When an exoskeleton's leg is locked against swinging sideways, two of these pieces take the load between hip link and leg. Each stands in a 6.5 mm wide slot in the link, which is 26 mm thick, and may be flush with it. Taking the hinge axis as datum, a 10 mm hinge pin passes through at zero, a 6 mm pin fixes the piece 24.5 mm above, and the slot ends 35 mm above. At 25 mm below, the leg grips it between two hard flat faces 12.03 mm apart, centred 0.7 mm toward the wearer and reaching at most 10 mm up from there. Those faces tilt with the leg's trim, from 3° one way to 4° the other, and the grip must stay free of play throughout. A shove at the foot puts 5.3 kN on each piece, square to the faces. Yearly need: 320.

A round end has the same width at every tilt, so a 12 mm disc fills the 12.03 mm gap at any trim. The neck above it is only 10.4 mm wide. Tilted by 4°, its edge lies 5.9 mm from the centre at the top of the faces, just inside their 6 mm, so only the disc touches.

That neck is the weakest place: 5.3 kN × 12 mm over 124 mm³ is about 500 MPa. This is the yield point of the best common aluminium, so the piece is milled from quenched and tempered 42CrMo4 flat bar, and the round end is induction hardened for its line contact.

It is 6.45 mm thick, to slide into the slot. Round the hinge pin it widens to the link's full 26 mm, then tapers toward the top. The lower bore is 10.04 mm, free on the hinge pin; the upper is 5.98 mm, a press fit on the fixing pin.

The part in CadQuery (millimetres):

```python
"""Latch tine."""

import math
import cadquery as cq

LEFT, RIGHT = 1, -1
LEAD_IN = 0.4
PIN_FIT = 0.02
ADDUCTION = 3
LINK_HALF = 13
PIN_D = 10
LATCH_Y = -25
TINE_T = 6.45
TINE_END_D = 12
TINE_PIN_D = 6
TINE_PIN_Y = 24.5
TINE_TOP = 31
TRIM_FOOT = 6.6

TINE_END = (
    cq.Location((0, 0, 0), (0, 0, 1), ADDUCTION)
    * cq.Location((LATCH_Y, TRIM_FOOT - TINE_END_D / 2, 0))
).toTuple()[0][:2]


def make_latch_tine():
    """About the hinge axis, X up and Y away from the wearer. Its round end has one width between the leg's two flat faces at every trim."""
    x, y = TINE_END
    left, right = [
        [(x, y + s * 5.2), (-11.5, y + s * 5.2), (-5, s * LINK_HALF), (12, s * LINK_HALF), (TINE_TOP, s * 7)]
        for s in (LEFT, RIGHT)
    ]
    piece = cq.Workplane("XY").polyline(left + right[::-1]).close().extrude(TINE_T)

    # each pair of corners along the flanks has its own radius
    for corner_x, radius in ((-11.5, 6), (-5, 8), (12, 12), (TINE_TOP, 5)):
        pair = cq.selectors.BoxSelector(
            (corner_x - 0.1, -20, -1), (corner_x + 0.1, 20, TINE_T + 1)
        )
        piece = piece.edges("|Z").edges(pair).fillet(radius)

    piece = piece.union(cq.Workplane("XY").center(x, y).circle(TINE_END_D / 2).extrude(TINE_T))

    # pin bores, with a 45 degree lead-in at the top
    for d, pin_x in ((PIN_D + 0.04, 0), (TINE_PIN_D - PIN_FIT, TINE_PIN_Y)):
        piece = (
            piece.faces(">Z")
            .workplane(origin=(0, 0, TINE_T))
            .pushPoints([(pin_x, 0)])
            .cskHole(d, d + 2 * LEAD_IN, 90)
        )
    return piece


result = make_latch_tine()
```
